This plate closes the far end of a ball-screw slide; 240 a year. Positions are from the slide's centreline and underside. It carries the screw's floating bearing, 26 mm across and 8 mm wide, at 34 mm height. The slide's body is 170 mm wide, with two 5 mm pins at ±55.5 mm and 35 mm height, and solid metal for threads 30 to 40 mm up and, near ±43 mm, below 10 mm. Two buffers with 10 mm long M6 studs sit at ±14 mm and 78 mm height. In a runaway they take 21 J over about 6 mm. The carriage's ears, inner faces at ±77 mm and undersides at 70 mm, may pass over the plate. A cover rests on top at 89.5 mm, held by M4 screws at ±25 mm.

The buffer blow sets the fixing. 21 J over 6 mm is 3,500 N on average, perhaps double at the peak, and it acts 78 mm up. About the lower edge, four M5 screws at 35 mm height each see 3,500 x 78 / (4 x 35) = 1,950 N, or 3,900 N at the peak. Two M4 hold the bottom.

The plate is 12 mm of 6061. That gives the buffer studs their full thread. The bearing seat and its relief go 9.5 mm deep, so 2.5 mm stays closed against dust. The seat is bored to 25.98 mm to hold the outer ring by a press. It is cut in one set-up with the pin holes, which puts the bearing on the screw's line.

At 68 mm height the outline steps in to ±75 mm, about 2 mm below the ears, then slopes up under the cover. A 9 mm radius eases the step.

CAD program (CadQuery, mm):

```python
"""End plate 170."""

import cadquery as cq

END_PLATE_T = 12
COVER_T = 2.5
SLAB = 10
FLOAT = dict(outer=26, width=8, seat=25.98)  # bearing 6000, pressed into N7; the screw floats in its bore
COVER_BOLTS = 50
BUFFER_SPAN = 28
NOTCH_R = 9
PIN = (5, 12)  # ISO 2338 m6, in blind H7 holes; they put motor, bearings and nut of a slide on one line
WIDE = dict(  # size 170
    half=85, wall=68, seat=40, axis=34, deck=70, crown=86, ear=(77, 95), end_v=(43, 68), stud=6,
    cover=(55, 74), cover_w=(81, 85, 92))
PITCH = {4: 0.7}  # ISO 261
CLEARANCE = {4: 4.5, 5: 5.5}  # ISO 273
COUNTERBORE = {4: 8, 5: 9.5}
SIDES = (-1, 1)


def mid(span):
    return (span[0] + span[1]) / 2


def mirrored(half):
    """A whole outline from its right half."""
    return half + [(-y, z) for y, z in reversed(half)]


m, t = WIDE, END_PLATE_T
top = m["cover_w"][2] - COVER_T
notch = m["ear"][0] - 2  # the carriage's ears overrun it
# The shoulder of a plate that the cover slides over.
edge, crest = (m["half"], m["wall"]), (m["cover"][1] - 26, top)
crest = (m["cover"][0] - 7, top)
high = m["seat"] - SLAB / 2

plate = (
    cq.Workplane("YZ")
    .polyline(mirrored([(m["half"], 0), edge, (notch, m["wall"]), crest]))
    .close()
    .extrude(t)
)
plate = plate.edges("|X").filter(lambda e: abs(abs(e.Center().y) - notch) > 0.01).fillet(2)
plate = plate.edges("|X").filter(lambda e: abs(abs(e.Center().y) - notch) < 0.01).fillet(NOTCH_R)

# Fitting bore with a lead-in chamfer.
plate = (
    plate.faces("<X").workplane(origin=(0, 0, m["axis"])).hole(FLOAT["seat"], FLOAT["width"])
    .faces("<X").edges(cq.selectors.RadiusNthSelector(-1)).chamfer(0.5)
    .faces("<X").workplane(origin=(0, 0, m["axis"])).hole(FLOAT["outer"] - 5, FLOAT["width"] + 1.5)
)

# Four M5 take the pull of a blow on the end plate's buffers.
plate = (
    plate.faces(">X").workplane(origin=(t, 0, 0))
    .pushPoints([(s * m["end_v"][0], SLAB / 2) for s in SIDES])
    .cboreHole(CLEARANCE[4], COUNTERBORE[4], 6.5)
    .faces(">X").workplane(origin=(t, 0, 0))
    .pushPoints([(s * v, high) for v in m["end_v"] for s in SIDES])
    .cboreHole(CLEARANCE[5], COUNTERBORE[5], 6.5)
)

# End pins and buffer studs
plate = (
    plate.faces("<X").workplane(origin=(0, 0, 0))
    .pushPoints([(s * mid(m["end_v"]), high) for s in SIDES])
    .cskHole(PIN[0], PIN[0] + 1, 90, depth=PIN[1] / 2 + 1)
    .faces("<X").workplane(origin=(0, 0, 0))
    .pushPoints([(s * BUFFER_SPAN / 2, mid((m["deck"], m["crown"]))) for s in SIDES])
    .hole(m["stud"])
)

# Blind threads, drilled three pitches deeper.
plate = (
    plate.faces(">Z").workplane(origin=(t / 2, 0, top))
    .pushPoints([(0, s * COVER_BOLTS / 2) for s in SIDES])
    .cboreHole(round(4 - PITCH[4], 1), 4, 9, depth=9 + 3 * PITCH[4])
)

result = plate
```
